Each belt wheel of a lifting drive turns on two ball bearings, held out from one side of a steel bracket. This piece carries them. Four go into a machine, so 1,200 a year.

From the bracket's face outward:

- a spacer 2.5 thick, a bearing 7 wide, a second spacer and a second bearing, 19 mm in all. The bearings have 8 mm bores and inner rings 12.5 across;
- the face of a mast, at 22 mm.

Behind that face the plates are 4 to 8 mm thick in all, with 8.2 mm holes. At the mast's top, the plate under the spacer has an upright slot instead, 8.2 wide, along which the pin is moved to tighten the belt. There is room there for an M8 lock nut, 9.2 high.

The belt's load is at most 400 N, 12 mm out from the face. The wheel and its bearings are put together first, and the pin then goes in from the wheel's side. Someone must be able to hold it while the nut is tightened. For the top pin that is done on the mast, once the belt is tight.

The pin works as a bolt that clamps both inner rings against the bracket. It is turned from 11SMnPb30 bar, which cuts cleanly, and zinc plated.

- **Shank:** 7.97 mm, to slide through the bearings. The M8 thread passes the same bores, so its crests are kept at least 0.03 under size.
- **Head:** 12 across, so that it touches only the inner ring, and 2 thick. It ends at 21 mm, 1 short of the mast. A 2 mm slot takes a screwdriver, before the bracket goes up against the mast. The top pin can't be held that way: its nut is tightened on the mast, which leaves only 1 mm in front of the slot.
- **Tail:** 19 long, enough for 8 mm of plate and the nut. Its end has a 4 mm hex socket, 4 deep, for a key passed through the ring spanner. With the slot alone, the top pin could turn with its nut. M8 set screws have a socket of the same width, so enough steel stays round it.
- **Relief:** 6.2 mm, between shank and thread.

The nut is tightened with 10 N m on top of what its locking insert takes to turn. It then clamps with 10 / (0.2 × 0.008) = 6.3 kN, which is 207 MPa in the relief. The load's 400 × 12 = 4.8 N m needs about 2.2 kN to keep the 12 mm spacer from gaping over a hole. Over the slot the spacer bears only on a strip at each side, with 23 mm² and a section modulus of 21 mm³ in all, and needs 4800 × 23 / 21 = 5.3 kN. 10 N m gives more than that, but it presses the strips with 6300 / 23 = 274 MPa, and the load adds 4800 / 21 = 229 MPa at one end. The bracket's mild steel yields at about 235 MPa, so as drawn its slot is crushed there and the clamping is lost. The top pin's spacer against the bracket must get a flange on that side, 16 across and 1.5 thick, which stays clear of the bearing's outer ring. It bears on 76 mm² with a section modulus of 112 mm³, needs 4800 × 76 / 112 = 3.3 kN and presses with at most 6300 / 76 + 4800 / 112 = 126 MPa. With it, the joint stays closed over the slot too.

CAD program (build123d, mm):

```python
"""Idler pin. Its shank slides through two bearings; so does its thread, M8-6g, whose crests lie 0.03 or more under size."""

from build123d import *

SPACER_D = 12
SPACER_L = 2.5
IDLER_BEARING = (8, 22, 7, 12.5)  # 608
PIN_HEAD, PIN_SHANK, PIN_RELIEF, PIN_RELIEF_D, PIN_TAIL, PIN_SLOT, PIN_PLAY = 2, 1, 2.5, 6.2, 19, (2, 1.2), 0.03
PIN_SOCKET = (4, 4)  # across flats, deep
IDLER_PITCH = SPACER_L + IDLER_BEARING[2]
PIN_NECK = 2 * IDLER_PITCH


def brick(x0, x1, y0, y1, z0, z1, mode=Mode.ADD):
    with Locations(((x0 + x1) / 2, (y0 + y1) / 2, (z0 + z1) / 2)):
        Box(abs(x1 - x0), abs(y1 - y0), abs(z1 - z0), mode=mode)


def outline(points, plane=Plane.XY):
    """A sketch through the points; a third number rounds that corner."""
    with BuildSketch(plane) as sketch:
        turn = sum(a[0] * b[1] - a[1] * b[0] for a, b in zip(points, [*points[1:], points[0]]))
        Polygon(*[point[:2] for point in (points if turn > 0 else points[::-1])], align=None)
        for x, y, radius in (point for point in points if len(point) == 3):
            fillet(sketch.vertices().sort_by_distance((x, y, 0))[0], radius)
    return sketch.sketch


def turned(points, mode=Mode.ADD):
    """Revolves a section of (radius, z) points about Z."""
    revolve(outline(points, Plane.XZ), Axis.Z, mode=mode)


def hexagon(flats, start, length, mode=Mode.ADD):
    with BuildSketch(Plane.XY.offset(start)) as sketch:
        RegularPolygon(flats / 2, 6, major_radius=False)
    extrude(sketch.sketch, amount=length, mode=mode)


screw, shank, head, top = IDLER_BEARING[0] / 2, (IDLER_BEARING[0] - PIN_PLAY) / 2, SPACER_D / 2, PIN_NECK + PIN_HEAD
with BuildPart() as part:
    turned([(0, -PIN_TAIL), (screw - 1, -PIN_TAIL), (screw, 1 - PIN_TAIL), (screw, -PIN_SHANK - PIN_RELIEF), (PIN_RELIEF_D / 2, -PIN_SHANK - PIN_RELIEF), (PIN_RELIEF_D / 2, -PIN_SHANK),
            (shank, -PIN_SHANK), (shank, PIN_NECK), (head, PIN_NECK), (head, top), (0, top)])
    brick(-head, head, -PIN_SLOT[0] / 2, PIN_SLOT[0] / 2, top - PIN_SLOT[1], top, Mode.SUBTRACT)
    hexagon(PIN_SOCKET[0], -PIN_TAIL, PIN_SOCKET[1], Mode.SUBTRACT)  # holds the top pin, whose slot faces the mast

result = part.part
```
